At the front edge of a folding deck chair's seat, a cross bar joins the two seat rails and carries one end of the cloth, whose 460 mm wide sleeve wraps round it and can turn. The rails' inner faces are 464.4 mm apart, and each has a round-ended mortise, 32 x 14 mm and 16.5 mm deep, centred on the bar's axis with its long side along the rail; when the chair is folded, another bar's face lies 65 mm from that axis. Sitters' legs rest on the bar, a 110 kg person may sit on its middle (1,080 N), the cloth pulls with up to about 800 N, and 1,500 bars a year must last outdoors.

Someone sitting at mid-span is the case that sizes this bar. Taken as simply supported, it sees 1,080 x 464 / 4 = 125 Nm. A section of 45 x 28 mm with 12 mm edge radii has a modulus of about 4,700 mm³, which gives 27 MPa; clear acacia bears 75 MPa or more. The large radii spare the legs and let the cloth sleeve turn.

The bar is sawn from moulded acacia and oiled, with its glue faces left bare. Its tenons are routed with round ends to match the mortises: 31.8 x 13.8 mm, so 0.1 mm is left for glue on every side, and 16 mm long, so the shoulders close before the tenon reaches the bottom. A 1 mm chamfer leads each tenon in. The shoulders are 464.4 mm apart, as they set the width of the frame.

CAD program (FreeCAD, mm):

```python
"""Front bar."""

import FreeCAD as App
import Part
from FreeCAD import Vector

WIDTH = 600
RAIL_T = 21
BAR_W = 45
FRONT_T, FRONT_R = 28, 12
MORTISE_W = 32
MORTISE_T = 14
TENON_L, GLUE_GAP, LEAD_IN = 16, 0.2, 1
SPACER_T = 2
PLAY = 0.4
RAIL_PITCH = RAIL_T + SPACER_T + PLAY
PROP_IN = WIDTH - 2 * RAIL_T  # width inside each frame
BACK_IN = PROP_IN - 2 * RAIL_PITCH
SEAT_IN = BACK_IN - 2 * RAIL_PITCH
length = SEAT_IN

# One rounded bar right through, its ends are the tenons
end = length / 2 + TENON_L
r = (MORTISE_T - GLUE_GAP) / 2
y = (MORTISE_W - GLUE_GAP) / 2 - r
outline = Part.Wire([
    Part.LineSegment(Vector(-end, -y, -r), Vector(-end, y, -r)).toShape(),
    Part.Arc(Vector(-end, y, -r), Vector(-end, y + r, 0), Vector(-end, y, r)).toShape(),
    Part.LineSegment(Vector(-end, y, r), Vector(-end, -y, r)).toShape(),
    Part.Arc(Vector(-end, -y, r), Vector(-end, -y - r, 0), Vector(-end, -y, -r)).toShape(),
])
tenons = Part.Face(outline).extrude(Vector(2 * end, 0, 0))
end_edges = [e for e in tenons.Edges if e.BoundBox.XLength < 1]
tenons = tenons.makeChamfer(LEAD_IN, end_edges)

bar = Part.makeBox(length, BAR_W, FRONT_T, Vector(-length / 2, -BAR_W / 2, -FRONT_T / 2))
long_edges = [e for e in bar.Edges if e.BoundBox.XLength > length / 2]
bar = bar.makeFillet(FRONT_R, long_edges)
bar = bar.fuse(tenons)

result = bar
Part.show(result)
```
